- Chest shell of a serving robot, with the look of armour plates. It comes off for service.
- Datum: centre line of the spine, at the middle of the shoulder bars.
- Shoulder bars: 30 mm deep, 40 high, running out to both sides.
- Back shell: meets the chest in the plane through the spine.
- Neck: 124 mm round, its lower edge 61 mm up.
- Speaker mount: its round rim, 47.8 mm across, shows in the chest 4 mm below the datum, about 103 mm ahead. The mount is glued in the chest, and two screws hold it to the shoulder bars.
- A touch key, 46 mm below the datum, reads a hand through the wall. A foam pad presses on the wall's inside; 8 mm is the most it reads through.
- Waist shell: 150 mm wide, reaches up to 90 mm below the datum.
- Arms begin 120 mm to each side.
- Guests lean on it and staff wipe it. 120 a year.

A broad, shallow shell with surface detail, 120 times a year: formed ABS sheet needs one cheap tool, where an injection mould would cost many times as much. ABS is tough and takes paint and glue.

The wall is 2.5 mm, thin enough for the touch key. The section would be widest 25 mm behind the seam, so every side wall keeps its draft right to the edge and the shell leaves the tool. It is 238 mm wide, which leaves 1 mm to each arm.

The armour is drawn in the sheet itself. The chest plates stand 2.5 mm above the abdomen, with a 3.3 mm deep groove along their edge. The groove has a 4 mm radius, which hot sheet can follow. The relief also stiffens the front.

After forming, the outline is routed. The neck opening is 124.6 mm, the half slots for the bars have 0.3 mm of play, and a 48 mm hole takes the speaker mount's rim. The lower edge rises toward the sides and overlaps the waist there.

The model, in CadQuery:

```python
"""Torso front. The origin is on the floor, 1160 mm below the brief's datum; z points up, and the robot faces -y."""

import math
import cadquery as cq

THICK = 6.35
HEAVY = 7.94
PLATE_Z = 70
PLATE_T = 9.53
PLATE_TOP = PLATE_Z + PLATE_T
PILLAR_L = 108
DECK_Z = PLATE_TOP + PILLAR_L
DECK_TOP = DECK_Z + HEAVY
LEG_RISE = 680
LEG_Z = DECK_TOP + HEAVY
HIP_PLATE_Z = LEG_Z + LEG_RISE + HEAVY
SPINE_L = 388
SPINE_Z = HIP_PLATE_Z + THICK
SPINE_TOP, NECK_T = SPINE_Z + SPINE_L, 6
NECK_TOP = SPINE_TOP + NECK_T
BAR_Z = 1160
BAR_W = 30
BAR_H = 40
TORSO_WALL = 2.5
FLUTE_R = 4  # of the grooves that are moulded in
GAP = 0.3
NECK = [(62, NECK_TOP), (63, 1283), (62, 1272), (57, 1260), (53, 1255), (54.5, 1252), (50, 1248), (55, 1244), (62, 1239), (62, 1221)]  # radius, z
TORSO = [(990, -74, 74, -63, 60, 2.8), (1030, -84, 84, -71, 65, 2.8), (1062, -92, 92, -78, 71, 2.9), (1080, -104, 104, -84, 77, 3), (1100, -116, 116, -92, 84, 3.1), (1120, -119, 119, -97, 88, 3.3),
         (1160, -119, 119, -101, 88, 3.3), (1195, -119, 119, -90, 88, 3.4), (1216, -118, 118, -74, 80, 3.5), (1230, -99, 99, -59, 72, 3.3), (1241, -74, 74, -44, 58, 2.8), (1253, -38, 38, -22, 34, 2.6)]
SEAM_PAST = 25
PLATE_STEP, PLATE_LINE = 2.5, 3.3  # the chest plates stand above the abdomen, with a groove along their edge
CHEST_EDGE = [(12, 1150), (30, 1126), (52, 1104), (76, 1086), (91, 1079)]
CHEST_EDGE_SIDE = 1076
CHEST_CREASE, CREASE_DEEP = [(110, 1163), (97, 1150), (84, 1139), (70, 1129)], 0.8
ABDOMEN_EDGE = [(0, 1010), (34, 1036), (71, 1058), (110, 1064)]
STERNUM = [(z, -45, 45, y, y + 90, 2) for z, y in ((1000, -59), (1030, -70), (1062, -79), (1080, -85), (1100, -92), (1120, -96), (1150, -94))]
CHEST_Z = 1156
CHEST_Y = -103
CHEST_HOLE = 48
NECK_HOLE = 2 * (NECK[-1][0] + GAP)


def ring_of(s, u0, u1, v0, v1, n):
    """Evenly spaced points on a rounded outline across the axis at s."""
    def spot(t):
        c, d = math.cos(t), math.sin(t)
        r = (abs(c) ** n + abs(d) ** n) ** (-1 / n)
        return cq.Vector((u0 + u1 + (u1 - u0) * r * c) / 2, (v0 + v1 + (v1 - v0) * r * d) / 2, s)
    return [spot(k * math.pi / 10) for k in range(3, 23)]


def section(points):
    return cq.Wire.assembleEdges([cq.Edge.makeSpline(points, periodic=True, parameters=list(range(len(points) + 1)))])


def bisect(values, s):
    """The place of s among rising values, after any equal ones."""
    low, high = 0, len(values)
    while low < high:
        mid = (low + high) // 2
        if s < values[mid]:
            high = mid
        else:
            low = mid + 1
    return low


def even(rows, low, high, count):
    """Rows at even steps from low to high, on curves that pass through the given ones and never overshoot them."""
    steps = [math.hypot(b[0] - a[0], max(abs(v - u) for u, v in zip(a[1:5], b[1:5]))) for a, b in zip(rows, rows[1:])]
    rates = [[(v - u) / h for u, v in zip(a, b)] for a, b, h in zip(rows, rows[1:], steps)]
    slopes = [rates[0], *([2 * p * q / (p + q) if p * q > 0 else 0 for p, q in zip(a, b)] for a, b in zip(rates, rates[1:])), rates[-1]]
    run = [0]
    for step in steps:
        run.append(run[-1] + step)

    def row(s):
        k = min(bisect(run, s) - 1, len(steps) - 1)
        h, t = steps[k], (s - run[k]) / steps[k]
        return [(1 + 2 * t) * (1 - t) ** 2 * a + t * (1 - t) ** 2 * h * p + t * t * (3 - 2 * t) * b + t * t * (t - 1) * h * q for a, b, p, q in zip(rows[k], rows[k + 1], slopes[k], slopes[k + 1])]

    spots = [run[-1] * k / 400 for k in range(401)]
    first, last = (min(spots, key=lambda s: abs(row(s)[0] - level)) for level in (low, high))
    fine = [row(first + (last - first) * k / (count - 1)) for k in range(count)]
    return [[low, *fine[0][1:]], *fine[1:-1], [high, *fine[-1][1:]]]


def at_level(line, s):
    k = min(max(bisect([p.z for p in line], s) - 1, 0), len(line) - 2)
    return line[k] + (line[k + 1] - line[k]) * ((s - line[k].z) / (line[k + 1].z - line[k].z))


def body(rows, inset=0, past=0):
    """A smooth solid through the rows, so far inside them; past moves its end faces outward."""
    rings = [ring_of(*row) for row in even(rows, rows[0][0] - past, rows[-1][0] + past, 60 if len(rows) > 3 else 5)]
    if inset:  # each point moves along the skin's normal, so that the wall is even
        fine = [ring_of(*row) for row in even(rows, rows[0][0], rows[-1][0], 120)]
        near = list(zip(fine[:1] + fine, fine, fine[1:] + fine[-1:]))
        lines = [[here[j] + (above[j] - below[j]).cross(here[(j + 1) % 20] - here[j - 1]).normalized() * inset for below, here, above in near] for j in range(20)]
        rings = [[at_level(line, ring[0].z) for line in lines] for ring in rings]
    return cq.Workplane(obj=cq.Solid.makeLoft([section(ring) for ring in rings]))


def prism(outline):
    """An outline's corners in x and z, drawn out along y."""
    return cq.Workplane("XZ", origin=(0, 200, 0)).polyline(outline).close().extrude(400)


def both_sides(half):
    """An outline's half at +x, followed by its mirror image."""
    return [*half, *((-x, z) for x, z in reversed(half) if x)]


def met(skin, start, way, lift=0):
    """Where a ray from outside meets a skin, or so far above it."""
    start = cq.Vector(*start)
    inside = cq.Edge.makeLine(start, start + cq.Vector(*way) * 200).intersect(skin.val())
    point = min((v.Center() for v in inside.Vertices()), key=lambda p: (p - start).Length)
    return point + skin.faces("not |Z").val().normalAt(point) * lift


def flute(points, grow=0):
    """The round that leaves a groove along the points; grown by a wall, it leaves the bead behind the groove."""
    path, count = cq.Edge.makeSpline(points), 2 * len(points)
    circles = []
    for k in range(count + 1):
        spot, way = path.positionAt(k / count), path.tangentAt(k / count)
        plane = cq.Plane(origin=spot, xDir=way.cross(cq.Vector(*UP)), normal=way)
        circles.append(cq.Workplane(plane).circle(FLUTE_R + grow).val())
    return cq.Solid.makeLoft(circles)


def abdomen_outline():
    """What is left of the torso's front, seen from ahead."""
    return both_sides([*ABDOMEN_EDGE, (140, ABDOMEN_EDGE[-1][1]), (140, 1300)])


def torso_body(inset=0):
    """The loft of the front."""
    rows = [(z, x0, x1, y0, -y0 + 2 * SEAM_PAST, n) for z, x0, x1, y0, y1, n in TORSO]
    return body(rows, inset, past=inset / 4)


def chest_skin(inset=0):
    """The torso's front with its plates, grooves and sternum, as the tool forms it, or the room so far inside it."""
    plain, lift = torso_body(), FLUTE_R - PLATE_LINE
    below = prism(both_sides([*CHEST_EDGE, (104, CHEST_EDGE_SIDE), (140, CHEST_EDGE_SIDE), (140, 950)]))
    skin = torso_body(inset).cut(below.cut(torso_body(PLATE_STEP + inset)).cut(body(STERNUM, inset)))
    for s in (1, -1):
        edge = [met(plain, (s * x, -200, z), BACK, lift) for x, z in [(7, CHEST_Z + 2), *CHEST_EDGE]] + [met(plain, (s * 200, y, CHEST_EDGE_SIDE - y / 20), (-s, 0, 0), lift) for y in (-18, 5, SEAM_PAST)]
        crease = [met(plain, (s * x, -200, z), BACK, FLUTE_R - (CREASE_DEEP if 0 < k < len(CHEST_CREASE) - 1 else -0.3)) for k, (x, z) in enumerate(CHEST_CREASE)]
        skin = skin.cut(cq.Workplane().newObject([flute(edge, inset), flute(crease, inset)]))
    return skin


BACK = (0, 1, 0)
UP = (0, 0, 1)

# All that lies before the seam
front_half = cq.Workplane(origin=(0, -200, 700)).box(400, 200 - GAP / 2, 900, centered=(True, False, False))

# For the neck and the shoulder bars
neck_opening = cq.Workplane(origin=(0, 0, NECK[-1][1] - 2)).circle(NECK_HOLE / 2).extrude(40)
bar_opening = cq.Workplane(origin=(0, 0, BAR_Z)).box(260, BAR_W + 2 * GAP, BAR_H + 2 * GAP)

chest_opening = cq.Workplane("XZ", origin=(0, CHEST_Y - 5, CHEST_Z)).circle(CHEST_HOLE / 2).extrude(-25)

torso = (
    chest_skin()
    .intersect(front_half)
    .cut(chest_skin(TORSO_WALL))
    .intersect(prism(abdomen_outline()))
    .cut(neck_opening)
    .cut(bar_opening)
    .cut(chest_opening)
)

result = torso
```
